- The end of a running robot's forearm. It gives the arm a hand's shape and closes its tube; it grips and carries nothing.
- Mates with a carbon fibre tube, 20 mm outside and 17 mm bore, which ends 339 mm below the elbow's axis. Distances count from that axis, down the forearm.
- A sleeve on the same tube ends at 232 mm; some bare tube should show below it.
- The forearm swings at up to 15 rad/s, and the fist is what strikes first in a fall.
- Nothing may reach further than 400 mm.
- Outdoors, dry and dusty. 60 a year, the same for both arms.

With nothing to grip, the fist can be one solid piece without fingers. PA12 printed from powder takes knocks and needs no tool for 60 a year.

It starts at 285 mm as a 28 mm round, swells to 40 × 48 mm at 335 mm and ends in a dome at 370 mm. The narrow top leaves 3.8 mm of nylon round the tube.

The bore is 20.3 mm, which gives glue 0.15 mm all round, and 54 mm deep. That makes a bond of π × 20 × 54 = 3,400 mm². The tube's end lands on the floor of the bore, so a blow on the tip goes straight into the tube through 31 mm of solid nylon and not through the glue.

The part in build123d (millimetres):

```python
"""Fist."""

import math
from bisect import bisect
from itertools import accumulate
from build123d import *

FOREARM = 370
FOREARM_TUBE = (20, 17)
FIST = [(285, -14, 14, -14, 14, 2, 0), (305, -16, 16, -17, 17, 2.2, 0), (335, -20, 20, -24, 24, 2.5, 0), (FOREARM, -19, 19, -22, 22, 2.5, 0)]
TUBE_Z = (-69, -339)


def rounds(plane, points, d, z0, z1, mode=Mode.ADD):
    """Cylinders at points of a plane, from z0 to z1 along its normal."""
    with BuildSketch(plane.offset(z0)) as circles:
        with Locations(*points):
            Circle(d / 2)
    extrude(circles.sketch, z1 - z0, dir=plane.z_dir, mode=mode)


def holes(plane, points, d, z0, z1):
    rounds(plane, points, d, z0, z1, Mode.SUBTRACT)


def section(x, y0, y1, z0, z1, n, mid, slope, side):
    """The outline across X at x: y0 to y1 wide at height mid, z0 to z1 high. n: 2 an ellipse, 3 full, 6 nearly square; (above, below) if they differ. Both halves lean in from mid by slope, the draft."""
    y, half, edges = (y0 + y1) / 2, (y1 - y0) / 2, []
    for high, power in zip((z1 - mid, z0 - mid), n if isinstance(n, tuple) else (n, n)):
        if abs(high) < 1e-6:
            edges.append(Edge.make_line((x, y1, mid), (x, y0, mid)))
            continue
        lean = min(slope * abs(high), 0.6 * half)
        turns = [k * math.pi / 400 for k in range(401)]
        rise = [abs(math.sin(t)) ** (2 / power) if 0 < k < 400 else 0 for k, t in enumerate(turns)]
        fine = [Vector(x, y + (half - lean * r) * math.copysign(abs(math.cos(t)) ** (2 / power), math.cos(t)), mid + high * r) for t, r in zip(turns, rise)]
        run = [0, *accumulate((b - a).length for a, b in zip(fine, fine[1:]))]
        spots = [(bisect(run, s := run[-1] * k / 12) - 1, s) for k in range(1, 12)]
        points = [fine[0], *(fine[i] + (fine[i + 1] - fine[i]) * ((s - run[i]) / (run[i + 1] - run[i])) for i, s in spots), fine[-1]]
        ways = [Vector(0, -lean, way * high).normalized() * (run[-1] / 12) for way in (1, -1)]
        edges.append(Edge.make_spline(points, ways, parameters=list(range(13)), scale=False))
    return Wire([edges[side < 0], Edge.make_line((x, y0, mid), (x, y1, mid))] if side else edges)


def rounded(s, depth, how):
    """Rows that close the end s over depth: a "dome", a barrel about "y" or "z" (which narrows at its tip, for draft), or "flat" with an edge of that radius."""
    x, y0, y1, z0, z1, n, mid = s
    y, out = (y0 + y1) / 2, []
    for f in (0.12, 0.2, 0.3, 0.4, 0.5, 0.6, 0.7, 0.8, 0.87, 0.93, 0.97, 0.99, 1):
        fy, fz = {"dome": (f, f), "y": (1, f), "z": (f, 1 - (1 - f) ** 4 * 1.3), "flat": (1, 1)}[how]
        edge = abs(depth) * (1 - f) * (how == "flat")
        out.append((x + depth * (1 - math.sqrt(1 - f * f)), y + (y0 - y) * fy + edge, y + (y1 - y) * fy - edge, mid + (z0 - mid) * fz + edge, mid + (z1 - mid) * fz - edge, n, mid))
    return out


def even(rows):
    """Rows at even steps, on curves that pass through the given ones and never overshoot them: a loft through uneven sections bulges."""
    flat = [(*r[:5], *(r[5] if isinstance(r[5], tuple) else (r[5], r[5])), r[6]) for r in rows]
    steps = [math.hypot(b[0] - a[0], max(abs(v - u) for u, v in zip(a[1:5], b[1:5]))) for a, b in zip(flat, flat[1:])]
    rates = [[(v - u) / h for u, v in zip(a, b)] for a, b, h in zip(flat, flat[1:], steps)]
    slopes = [rates[0], *([2 * p * q / (p + q) if p * q > 0 else 0 for p, q in zip(a, b)] for a, b in zip(rates, rates[1:])), rates[-1]]
    out, count = [], min(max(round(sum(steps) / 15), 20), 40)
    for i in range(count):
        s, k = i * sum(steps) / (count - 1), 0
        while k < len(steps) - 1 and s > steps[k]:
            s, k = s - steps[k], k + 1
        t, h = s / steps[k], steps[k]
        r = [(1 + 2 * t) * (1 - t) ** 2 * a + t * (1 - t) ** 2 * h * p + t * t * (3 - 2 * t) * b + t * t * (t - 1) * h * q for a, b, p, q in zip(flat[k], flat[k + 1], slopes[k], slopes[k + 1])]
        out.append((*r[:5], (r[5], r[6]), r[7]))
    return out


def laid(rows, wall, start, end, past):
    rows = [(*r[:5], r[5] if len(r) > 5 else 2.5, r[6] if len(r) > 6 else (r[3] + r[4]) / 2) for r in rows]
    if wall:
        slope = lambda k, i: (rows[min(k + 1, len(rows) - 1)][i] - rows[max(k - 1, 0)][i]) / (rows[min(k + 1, len(rows) - 1)][0] - rows[max(k - 1, 0)][0])
        rows = [(r[0], *(r[i] + wall * math.hypot(1, slope(k, i)) * (1 if i % 2 else -1) for i in range(1, 5)), *r[5:]) for k, r in enumerate(rows)]
    for way, how in ((1, start), (-1, end)):
        first, rest = (rows[0], rows[1:]) if way > 0 else (rows[-1], rows[-2::-1])
        first = (first[0] + way * (wall if how else -past * bool(wall)), *first[1:])
        rows = ((rounded(first, way * max(how[0] - wall, 1), how[1]) if how else [first]) + rest)[::way]
    return even(rows)


def body(rows, wall=0.0, start=None, end=None, side=0, past=1.0, draft=1.5, at=Plane.XY):
    """A smooth solid along X through rows (x, y0, y1, z0, z1, n, mid); n and mid may be left off; mid = z0 (a flat bottom) is for solid bodies with square or dome ends only.
    start, end: (depth, "dome", "y", "z" or "flat") closes that end inside the first or last x, round or with an edge radius, and the next row lies further in than depth; None cuts it square and leaves it open.
    With wall: the room inside, which runs past an open end. side: 1 or -1 gives only what lies above or below mid; a room then reaches 1 past it, so that a half shell is the one less the other. at: where X, Y and Z lie."""
    rows = [(*r[:6], r[6] - side * bool(wall)) for r in laid(rows, wall, start, end, past)]
    near = [(rows[max(k - 1, 0)], rows[min(k + 1, len(rows) - 1)]) for k in range(len(rows))]
    steep = [min(math.hypot(1, max(abs(b[1] - a[1]), abs(b[2] - a[2])) / (b[0] - a[0])), 4) for a, b in near]
    return Solid.make_loft([at * section(*r, math.tan(math.radians(draft)) * s, side) for r, s in zip(rows, steep)])


DOWN_THE_ARM = Plane((0, 0, 0), x_dir=(0, 0, -1), z_dir=(1, 0, 0))

ends, bore = dict(end=(22, "dome"), draft=0, at=DOWN_THE_ARM), FOREARM_TUBE[0] + 0.3
with BuildPart() as fist:
    add(body(FIST, **ends))
    holes(Plane.XY, [(0, 0)], bore, TUBE_Z[1], -FIST[0][0])

result = fist.part
```
